An instrument's arm has to lean gently inward on test tubes all through its swing. Please design the spring that turns it.

It stands on the pivot's axis between the arm's top face (datum) and a lug 41.5 mm above, round an arbor 12 mm across. Its ends hook into a 1.5 mm hole in the arm and a 1.7 mm hole in the lug, both 7.3 mm from the axis and parallel to it. With the arm at 0, the arm's hole lies 215 degrees anticlockwise from the lug's, seen from above.

The arm works from 0 to 52 degrees and can be pushed to 115, anticlockwise seen from above. At the outlet, 161 mm out, the spring's force should stay between 0.3 and 0.5 N over the working range. The spring goes in slack; the fitter can then wind it by half a turn. The arm can also rise by up to 2.5 mm on its way to its parking place, and the spring must allow that. Buffer may splash it. 3,000 pieces a year.

A nearly constant force calls for a soft spring with a large preload. I use 1.1 mm wire, 17.5 turns on a mean diameter of 14 mm as fitted with the arm at 0: 193,000 × 1.1⁴ / (64 × 14 × 17.5) = 18 N mm/rad. Half a turn gives 57 N mm, or 0.35 N at the outlet. At 52 degrees it is 73 N mm, or 0.45 N.

The model shows the spring as fitted, with that half turn already in it. Slack, it must have half a turn less: 17 turns on a mean diameter of 14 × 17.5 / 17 = 14.4 mm, from the same length of wire, so the rate stays the same. If it were made slack to the drawn shape, it would drop into both holes with no preload.

The coil is left-handed, so swinging outward winds it up. Fully wound, at 115 degrees, its inside shrinks from 13.3 to about 12.6 mm and still clears the arbor. The stress there is 32 × 93 / (π × 1.1³) = 710 MPa, moderate for hard-drawn 301.

The turns are open, at a pitch of 2.2 mm, so they don't rub, and the coil can shorten by 2.5 mm when the arm rises.

Each end bends into a straight leg along the axis, 7.3 mm out, which reaches 3.7 mm past the face that it hooks into.

The model, in build123d:

```python
"""Arm spring. A left-hand open coil with an axial leg at each end; it starts on +x, and winds up as the arm swings out.

Drawn as fitted with the arm at 0, wound up by half a turn; slack, it has 17 turns on a mean diameter of 14.4 mm.
Z = 0 is the start of the coil, 1.5 mm above the arm's top face.
"""

from math import asin, cos, sin
from build123d import *

BRACKET_Z = 239
TOP_LUG_Z = 80.5
ARM_Z = 251
ROOT_H = 27
COIL_R, COIL_WIRE, COIL_TURNS, COIL_BEND_R, COIL_LEG = 7, 1.1, 17.5, 2.2, 3
COIL_Z = (ARM_Z + ROOT_H + 1.5, BRACKET_Z + TOP_LUG_Z - 1.5)

height = COIL_Z[1] - COIL_Z[0]
with BuildPart() as part:
    with BuildLine() as path:
        helix = Helix(height / COIL_TURNS, height, COIL_R, lefthand=True)
        for end, way in ((0, -1), (1, 1)):
            heading = (helix % end) * way
            climb = asin(abs(heading.Z))
            flat = Vector(heading.X, heading.Y).normalized()
            leg = lambda length: helix @ end + flat * COIL_BEND_R + Vector(0, 0, way * length)
            knee = leg(COIL_BEND_R * cos(climb) / (1 - sin(climb)))
            TangentArc(helix @ end, knee, tangent=heading)
            Line(knee, leg(COIL_BEND_R + COIL_LEG))
    wire = Wire.combine(path.edges())[0]
    with BuildSketch(Plane(wire @ 0, z_dir=wire % 0)):
        Circle(COIL_WIRE / 2)
    sweep(path=wire)

result = part.part
```
